Two diagonal tubes cross in the middle of a light aircraft frame. One part has to hold them at the crossing and carry a small electronics deck.

- Heights are measured from the level of the frame's lower rails; the crossing is the centre.
- Tube A: 6 mm across, along X, axis at 11 mm.
- Tube B: 6 mm across, along Y, axis at 3 mm.
- The deck's underside is at 19 mm. It is 3.2 mm thick and has 3.4 mm holes at X = ±12, Y = ±6 mm.
- The tubes must stay square to each other and must not slip under 30 N along either one.
- Deck and boards weigh about 0.1 kg, and press with 2 N in a fast climb.
- Each tube can be released with a hand tool.
- One is needed a year.

The tubes pass with only 2 mm between them, so a single block with two crossed bores holds both. It is 36 x 36 mm in plan, which gives each tube 36 mm of seat to keep it square, and 23 mm high, so that its top is the deck's seat.

Each bore has a 0.8 mm slit to one side. The two deck screws at Y = +6 mm cross tube A's slit, so they clamp the tube and the deck together. The two at Y = -6 mm only hold the deck. Tube B is closed by two screws from below, and can be released with the deck in place.

ABS printed on its side sets both slits upright. Tube B's bore then lies flat, so it has a pointed roof that prints without support. Both bores are reamed to 6 mm.

CAD program (OpenSCAD, mm):

```openscad
// Centre coupler. Holds the high brace tube (along X) and the low one (along Y) apart, and carries the deck.

$fn = 96;
eps = 0.01;

RAIL_D = 6;
BRACE_HIGH = 11;
BRACE_LOW = 3;
SLIT = 0.8;
LEAD_IN = 0.5;
ROOF = 52;  // degrees from upright of a lying bore's pointed roof
CLEAR_D = 3.4;
PILOT_D = 2.5;
COUPLER_W = 36;
COUPLER_Z = [-4, 19];
COUPLER_PINCH = [[-12, 6], [12, 6]];
COUPLER_FIX = [[-12, -6], [12, -6]];
COUPLER_UNDER = [[6, -13], [6, 13]];
CORNER = 2;

low = COUPLER_Z[0];
top = COUPLER_Z[1];

// A box between the limits x, y and z.
module block(x, y, z) {
    translate([x[0], y[0], z[0]])
        cube([x[1] - x[0], y[1] - y[0], z[1] - z[0]]);
}

// A hole up from z = 0, open below.
module hole(d, depth) {
    translate([0, 0, -eps])
        cylinder(d = d, h = depth + eps);
}

// The seat of a 6 mm tube, as it stands when the clamp is drawn shut,
// with a 45 degree lead-in at both ends.
module tube_bore(length) {
    radius = RAIL_D / 2;
    rotate_extrude()
        polygon([
            [0, -eps],
            [radius + LEAD_IN + eps, -eps],
            [radius, LEAD_IN],
            [radius, length - LEAD_IN],
            [radius + LEAD_IN + eps, length + eps],
            [0, length + eps]
        ]);
}

// The point of a teardrop, on the side of a tube's seat that is printed last (+x).
module bore_roof(length) {
    radius = RAIL_D / 2;
    x = radius * sin(ROOF);
    y = radius * cos(ROOF);
    translate([0, 0, -eps])
        linear_extrude(length + 2 * eps)
            polygon([[0, 0], [x, -y], [radius / sin(ROOF), 0], [x, y]]);
}

// Clearance through the jaw, and a pilot for the thread-forming screw beyond it.
module pinch_hole(jaw, depth) {
    hole(CLEAR_D, jaw);
    hole(PILOT_D, depth);
}

function both(size) = [-size / 2, size / 2];

module body() {
    translate([0, 0, low])
        linear_extrude(top - low)
            hull() {
                square([COUPLER_W, COUPLER_W - 2 * CORNER], center = true);
                square([COUPLER_W - 2 * CORNER, COUPLER_W], center = true);
            }
}

difference() {
    body();

    // Tube seats
    translate([-COUPLER_W / 2, 0, BRACE_HIGH])
        rotate([0, 90, 0])
            tube_bore(COUPLER_W);
    translate([0, -COUPLER_W / 2, BRACE_LOW])
        rotate([-90, 0, 0]) {
            tube_bore(COUPLER_W);
            bore_roof(COUPLER_W);
        }

    // Clamp slits
    block(both(COUPLER_W + 2 * eps), [0, COUPLER_W / 2 + eps],
          [BRACE_HIGH - SLIT / 2, BRACE_HIGH + SLIT / 2]);
    block([0, COUPLER_W / 2 + eps], both(COUPLER_W + 2 * eps),
          [BRACE_LOW - SLIT / 2, BRACE_LOW + SLIT / 2]);

    // Screw holes
    for (p = COUPLER_PINCH)
        translate([p[0], p[1], top])
            mirror([0, 0, 1])
                pinch_hole(top - BRACE_HIGH, top - BRACE_LOW);
    for (p = COUPLER_FIX)
        translate([p[0], p[1], top])
            mirror([0, 0, 1])
                hole(PILOT_D, 10.5);
    for (p = COUPLER_UNDER)
        translate([p[0], p[1], low])
            pinch_hole(BRACE_LOW - low, 15);
}
```
